- Sits between the two iron poles of a magnetic lens. It centres the inner pole in the outer one and parts the coil's air from the vacuum below.
- Datum: a flat shoulder in the outer pole, on the beam's axis; heights upward, mm.
- Outer pole: the shoulder runs from 54 to 88 diameter, inside an 88.00 bore, with four M3 threads on a 76 circle.
- Inner pole: 39.97 diameter from 5 below the datum to 10 above, where it steps out to 46.
- The coil begins at 11 and covers the space above.
- The inner pole may stand at most 0.03 off centre here.
- No magnetic path may join the poles at this place.
- Air at atmospheric pressure above, 7 × 10⁻⁴ Pa below.
- 60 lenses a year.

An iron ring here would carry the flux from pole to pole and starve the gap at the specimen, so the spacer is phosphor bronze. It is turned, and its seats are ground: 87.97 in the 88.00 bore, and 40.00 round the 39.97 pole. Each fit allows 0.015 to one side, together the permitted 0.03.

Two rubber rings keep the air out. One of 3 mm cord lies in a groove on a mean diameter of 63 in the underside. The other, of 1.5 mm cord, sits in the bore and grips the pole. Air presses the spacer onto its shoulder with 0.101 × π/4 × (63² - 40²) = 188 N, so pumping down helps the face seal.

At 8 high it stays 2 below the pole's step. The four M3 heads are sunk 3.5 deep to keep clear of the coil, with 4.5 of bronze under them. Chamfers at the lower rim and the upper bore lead the parts together.

The model, in build123d:

```python
"""Pole spacer."""

from math import dist, radians, tan
from typing import NamedTuple
from build123d import *

UP = (0, 0, 1)
DOWN = (0, 0, -1)
RIGHT = (1, 0, 0)
ORIGIN = (0, 0, 0)
HOME = Location()
ADD, CUT = Mode.ADD, Mode.SUBTRACT
CLEARANCE = {2: 2.4, 2.9: 3.4, 3: 3.4, 4: 4.5, 4.2: 4.8, 5: 5.5, 6: 6.6, 8: 8.4, 10: 11}
CAP_HEAD = {2: 3.8, 3: 5.5, 4: 7, 5: 8.5, 6: 10, 8: 13, 10: 16}
DOVETAIL_FLOOR, DOVETAIL_ANGLE, DROP_IN = 6, 60, 6.5
RUN = 0.03
LEAD_IN = 0.5


class Cord(NamedTuple):
    """The cord of an FKM face seal and its groove: squeezed 23 to 24% to a metal stop."""
    d: float
    width: float
    depth: float


CORD = Cord(3, 3.9, 2.3)


class Bolts(NamedTuple):
    """A set of like screws: thread, length, what they clamp, where their heads bear, and how deep these are sunk."""
    m: float
    length: float
    grip: float
    places: list
    sink: float = 0
    kind: str = "ISO4762"


def facing(way, point=ORIGIN):
    """A place whose z axis points that way; its x axis is level."""
    across = Vector(UP).cross(Vector(way))
    return Plane(point, across if across.length > 1e-6 else RIGHT, way).location


def circle_of(seat, d, count, z=0, start=45):
    return [seat * Rot(0, 0, start + 360 * k / count) * Pos(d / 2, 0, z) for k in range(count)]


def about(half, middle=0):
    return (middle - half, middle + half)


BEAM_X, BEAM_Y = -18, 280  # the optical axis
LOAD_TOP = 753
SPECIMEN_Z = 950


def on_beam(z):
    return Pos(BEAM_X, BEAM_Y, z)


CHAMBER_Z = (LOAD_TOP - SPECIMEN_Z, 95)
OBJECTIVE_Z = SPECIMEN_Z + CHAMBER_Z[1]
DEFLECTOR_Z = 1070
VALVE_BLOCK_Z = 1180
CONDENSER_Z, CONDENSER_H, GUN_FLANGE_Z = (1225, 1330), 55, 1500
APERTURE_BLOCK_Z, GUN_Z = (z + CONDENSER_H for z in CONDENSER_Z)
POLE_D = 40
OBJECTIVE, DEFLECTOR, VALVE_BLOCK, APERTURE_BLOCK, GUN, GUN_FLANGE = map(on_beam, (OBJECTIVE_Z, DEFLECTOR_Z, VALVE_BLOCK_Z, APERTURE_BLOCK_Z, GUN_Z, GUN_FLANGE_Z))
COLUMN_SEAL = 63
POLE_SPACER_Z = (-38, -30)
POLE_SPACER_D = 88
POLE_SPACER = OBJECTIVE * Pos(0, 0, POLE_SPACER_Z[0])
POLE_SPACER_SCREWS = Bolts(3, 10, 4.5, circle_of(POLE_SPACER, 76, 4, 4.5), 3.5)
STANDING = (Align.CENTER, Align.CENTER, Align.MIN)


def outline(points):
    """A closed sketch through (u, v) or (u, v, corner radius)."""
    corners = [p[:2] for p in points]
    area = sum(a[0] * b[1] - a[1] * b[0] for a, b in zip(corners, corners[1:] + corners[:1]))
    with BuildSketch() as sketch:
        Polygon(*(corners if area > 0 else corners[::-1]), align=None)
        for radius in sorted({p[2] for p in points if len(p) > 2 and p[2]}):
            fillet([v for v in sketch.vertices() if any(p[2:] == (radius,) and dist(p[:2], (v.X, v.Y)) < 1e-4 for p in points)], radius)
    return sketch.sketch


def boss(d, span, *places, mode=ADD):
    """A cylinder at each place, over span along its z."""
    with Locations(*[place * Pos(0, 0, min(span)) for place in places or [HOME]]):
        Cylinder(d / 2, abs(span[1] - span[0]), align=STANDING, mode=mode)


def bore(d, span, *places):
    boss(d, span, *places, mode=CUT)


def revolved(points, mode=ADD, seat=HOME):
    """A closed profile of (radius, z) or (radius, z, corner radius), turned about z."""
    revolve(seat * Plane.XZ.location * outline(points), Axis.Z.located(seat), mode=mode)


def turned(start, *steps, lead=(0, 0), mode=ADD, seat=HOME):
    """A stepped round from z = start: each step is (diameter, to z), or (diameter, end diameter, to z) for a cone; lead chamfers its two ends."""
    points, z = [(0, start)], start
    for step in steps:
        points += [p for p in ((step[0] / 2, z), (step[-2] / 2, step[-1])) if p != points[-1]]
        z = step[-1]
    flare = 1 if mode == CUT else -1
    if lead[0]:
        points[1:2] = [(points[1][0] + flare * lead[0], start), (points[1][0], start + lead[0])]
    if lead[1]:
        points[-1:] = [(points[-1][0], z - lead[1]), (points[-1][0] + flare * lead[1], z)]
    revolved(points + [(0, z)], mode, seat)


def local(seat, places):
    return [seat.inverse() * place for place in places]


def pierce(seat, *sets):
    """Clearance holes and counterbores for these screws, in the piece that sits at seat."""
    for screws in sets:
        bore(CLEARANCE[screws.m], (-screws.grip - 0.1, 0.1), *local(seat, screws.places))
        if screws.sink:
            bore(CAP_HEAD.get(screws.m, 8) + 1, (0, screws.sink), *local(seat, screws.places))


def groove_section(cord, dovetail):
    mouth, floor = (DOVETAIL_FLOOR - 2 * cord.depth / tan(radians(DOVETAIL_ANGLE)), DOVETAIL_FLOOR) if dovetail else (cord.width, cord.width)
    return [(-mouth / 2, 0), (mouth / 2, 0), (floor / 2, -cord.depth), (-floor / 2, -cord.depth)]


def seal_groove(d, seat, cord=CORD, dovetail=False):
    """A face groove of mean diameter d under the seat."""
    revolved([(d / 2 + x, z) for x, z in groove_section(cord, dovetail)], CUT, seat)
    if dovetail:
        bore(DROP_IN, (-cord.depth, 0), seat * Pos(0, d / 2))


def shaft_groove(d, seat):
    """The groove in a bore for a shaft's O-ring of 1.5 cord."""
    bore(d + 2.4, about(1), seat)


# Non-magnetic: centres the inner pole and seals the coil's room from the vacuum
with BuildPart() as part:
    high = POLE_SPACER_Z[1] - POLE_SPACER_Z[0]
    turned(0, (POLE_SPACER_D - RUN, high), lead=(LEAD_IN, 0))
    turned(0, (POLE_D, high), lead=(0, LEAD_IN), mode=CUT)
    shaft_groove(POLE_D, Pos(0, 0, high / 2))
    seal_groove(COLUMN_SEAL, facing(DOWN))
    pierce(POLE_SPACER, POLE_SPACER_SCREWS)

result = part.part
```
